A tray of mains and control parts in an air conditioner needs a cover that users can't take off without a tool. They see it whenever they lift the front grille to clean the filters. The tray measures 82 x 138 mm outside, with 2 mm walls. From its centre (right, up), two pillars level with the rim at (−31, −59) and (29, −31) take 3.5 mm screws. The top wall has two slots 11 mm wide, centred at −14 and 24, from 2.6 to 5.6 mm behind the rim. The circuit board's face is 23 mm behind the rim. It carries a push switch at (15, 59), to be worked without opening the cover if the remote control is lost, and a buzzer at (−4, 58.5) that must be heard. The cover must not spread fire; 200,000 are needed a year.

Two screws are enough if the top edge hooks in, so the lid has two tabs, 10 mm wide and 2 thick, that enter the slots in the tray's top wall. The lid goes on tilted, swings shut, and is screwed at its foot.

It is a 2.5 mm plate of flame-retardant ABS, as large as the tray. A lip 5 mm deep and about 1.5 thick fits inside the rim with 0.3 mm of play. It centres the lid and closes the straight gap into the tray.

Over the switch is a 4 mm hole, too small for a finger. It runs on as a tube 9 mm long, which guides a wooden toothpick, about 2 mm thick, to the button and away from the parts beside it. A pen won't do: plate and tube are 11.5 mm deep together, and a pen's nose grows thicker than 4 mm before that. The manual and a label beside the hole must therefore ask for a toothpick, and never a wire or a pin. Six 2 mm holes let the buzzer sound through.

It is injection moulded and gated on one edge. Slides form the tabs, and a pin forms the toothpick's tube.

CAD program (CadQuery, mm):

```python
"""Box lid. Two tabs hook into the box's top wall and two screws hold its foot; a toothpick reaches the run switch down the tube."""

import cadquery as cq

DRAFT = 0.6
CLEAR = 3.9
BOX_W = 82
BOX_H = 138
BOX_T = 2
LID_T = 2.5
LID_LIP = 5
LID_SCREWS = [(-31, -59), (29, -31)]
LID_TABS = (-14, 24)
BOARD_Y = 22
RUN_SWITCH = (15, 37)
PEN_TUBE = 9
SOUNDER = (-4, 36.5)
FOOT = (True, True, False)


def block(plane, width, height, length, corner):
    """A block that narrows by the draft away from plane."""
    base = cq.Sketch().rect(width, height).vertices().fillet(corner)
    return cq.Workplane(plane).placeSketch(base).extrude(length, taper=DRAFT)


def peg(d, length, top):
    """A drafted peg that points down from top, over the run switch."""
    plane = cq.Plane((RUN_SWITCH[0], RUN_SWITCH[1] + BOARD_Y, top), (1, 0, 0), (0, 0, -1))
    return cq.Workplane(plane).circle(d / 2).extrude(length, taper=DRAFT)


w, h = BOX_W / 2 - BOX_T - 0.3, BOX_H / 2 - BOX_T - 0.3

lid = (
    cq.Workplane("XY")
    .rect(BOX_W, BOX_H)
    .extrude(LID_T)
    .edges("|Z")
    .fillet(4)
    .faces(">Z")
    .workplane(origin=(0, 0, 0))
    .pushPoints(LID_SCREWS)
    .hole(CLEAR)
    .center(SOUNDER[0], SOUNDER[1] + BOARD_Y)
    .rarray(4, 4, 3, 2)  # sound holes
    .hole(2)
)

lip = block(cq.Plane((0, 0, 0), (1, 0, 0), (0, 0, -1)), 2 * w, 2 * h, LID_LIP, 2).cut(
    block(cq.Plane((0, 0, -LID_LIP), (1, 0, 0), (0, 0, 1)), 2 * (w - 1.5), 2 * (h - 1.5), LID_LIP, 0.6)
)

tabs = (
    cq.Workplane("XY", origin=(0, h + 0.6, -LID_LIP))
    .pushPoints([(x, 0) for x in LID_TABS])
    .box(10, 3.2, 2, centered=FOOT)
)

result = (
    lid.union(lip)
    .union(tabs)
    .union(peg(7, PEN_TUBE, 0))
    .cut(peg(4, PEN_TUBE + LID_T, LID_T))
)
```
